The back of an indoor motor is open and needs closing to IP40. Behind the opening sit a sensor board and a spinning magnet.

The motor's rear face is flat, 90 mm across both ways. Its corners are cut away between flats 55 mm wide, with a 10 mm radius, so that a key can reach four long screws behind them. That path must stay free. The opening is 76 mm in diameter, with a slot 22 mm wide that runs up to 2.2 mm from the top edge. Four M3 threads, 7 mm deep, lie on 42 mm sideways × 78 mm up, centred on the shaft. The magnet's screw ends 1 mm below the face.

It comes off when the board is serviced. 300 a year.

With a flat face and nothing to carry, a flat plate is enough. It is cut by laser from 5052-H32 sheet and tumbled to take off the burr; no bend or machined step is needed.

The plate follows the motor's outline exactly, scalloped corners included. That keeps the key's path to the long screws free. It also covers the rim right up to the top edge, where only 2.2 mm of metal lies beside the slot.

At 2 mm the sheet stays flat between screws 78 mm apart, which matters with a screw spinning 1 mm behind it. An M3 × 8 screw then has 6 mm left for the 7 mm thread.

Four holes of 3.4 mm give the screws clearance. The plate is symmetrical, so either face can go outward.

The model, in build123d:

```python
"""Rear cover."""

from build123d import *

CLEARANCE = {3: 3.4, 4: 4.5, 5: 5.5, 6: 6.6, 8: 9}
FRAME = 90
FLAT_W, SCALLOP_R, FLAT_EDGE = 55, 10, 1.5
COVER_T = 2
COVER_HOLES = (42, 78)


def grid(dx, dy):
    return [(-dx / 2, -dy / 2), (dx / 2, -dy / 2), (dx / 2, dy / 2), (-dx / 2, dy / 2)]


def motor_outline():
    """The frame with its corners scalloped for the heads of the long screws."""
    with BuildSketch() as outline:
        Rectangle(FRAME, FLAT_W)
        Rectangle(FLAT_W, FRAME)
        corners = outline.vertices().sort_by_distance((0, 0, 0))
        fillet(corners[:4], SCALLOP_R)
        fillet(outline.vertices().sort_by_distance((0, 0, 0))[-8:], FLAT_EDGE)
    return outline.sketch


with BuildPart() as cover:
    extrude(motor_outline(), COVER_T)
    with Locations(*grid(*COVER_HOLES)):
        Hole(CLEARANCE[3] / 2)

result = cover.part
```
